Fan blades in an outdoor unit must sit well back from the grille. This part holds the fan away from its mounting plate and leads the air across the gap without leaks.

Take the fan's axis as datum, with z = 0 at the plate's rear face.

- Plate: flat steel with an 89 mm bore.
- Fan: front face at z = 10 mm, frame 92 mm square, bore 89 mm.
- Four 5 mm screws on an 82.5 mm square run from the plate through this part into the fan's frame and clamp all three.
- The outer cover's side passes 48 mm from the axis.

The fan weighs 0.21 kg; at 5 g in transport that makes 10 N. Expect damp outdoor air, -40 to +55 °C. We need 3,000 a year.

This is a short duct with four spacers, all clamped by screws. At 3,000 a year, one moulding replaces a ring and four loose sleeves. Glass-filled nylon (PA6-GF30) stays stiff under the screws' clamp load.

A 2 mm flange, 95 square with corners of 6 radius, lies on the plate and ties everything together; it clears the cover's side by 0.5. A ring rises from it to z = 10 and meets the fan's frame. Its bore starts at the plate's 89 and opens to 89.4, so the fan's own edge stands only 0.2 into the air. Four 9 mm bosses carry the clamping force round the screws, with bores from 5.2.

The outer faces of ring and bosses narrow toward the fan, and all bores widen. One half of the mould therefore forms them all, without slides. The walls are 1.5 to 2, with 0.5 fillets at the roots on the flange.

CAD program (build123d, mm):

```python
"""Fan collar."""

from build123d import *

FAN = 92
FAN_HOLES = 82.5
FAN_BORE = 89
FAN_CLEAR = 5.2
COLLAR = 10
COLLAR_W = 95
ON_FLOOR = (Align.CENTER, Align.CENTER, Align.MIN)

with BuildPart() as collar:
    with BuildSketch():
        RectangleRounded(COLLAR_W, COLLAR_W, 6)
    extrude(amount=2)
    Cone(FAN / 2 + 0.5, FAN / 2 + 0.3, COLLAR, align=ON_FLOOR)
    with GridLocations(FAN_HOLES, FAN_HOLES, 2, 2):
        Cone(4.5, 4.3, COLLAR, align=ON_FLOOR)
    fillet([e for wire in faces().filter_by(Plane.XY).sort_by(Axis.Z)[1].inner_wires() for e in wire.edges()], 0.5)
    Cone(FAN_BORE / 2, FAN_BORE / 2 + 0.2, COLLAR, align=ON_FLOOR, mode=Mode.SUBTRACT)
    with GridLocations(FAN_HOLES, FAN_HOLES, 2, 2):
        Cone(FAN_CLEAR / 2, FAN_CLEAR / 2 + 0.2, COLLAR, align=ON_FLOOR, mode=Mode.SUBTRACT)

result = collar.part
```
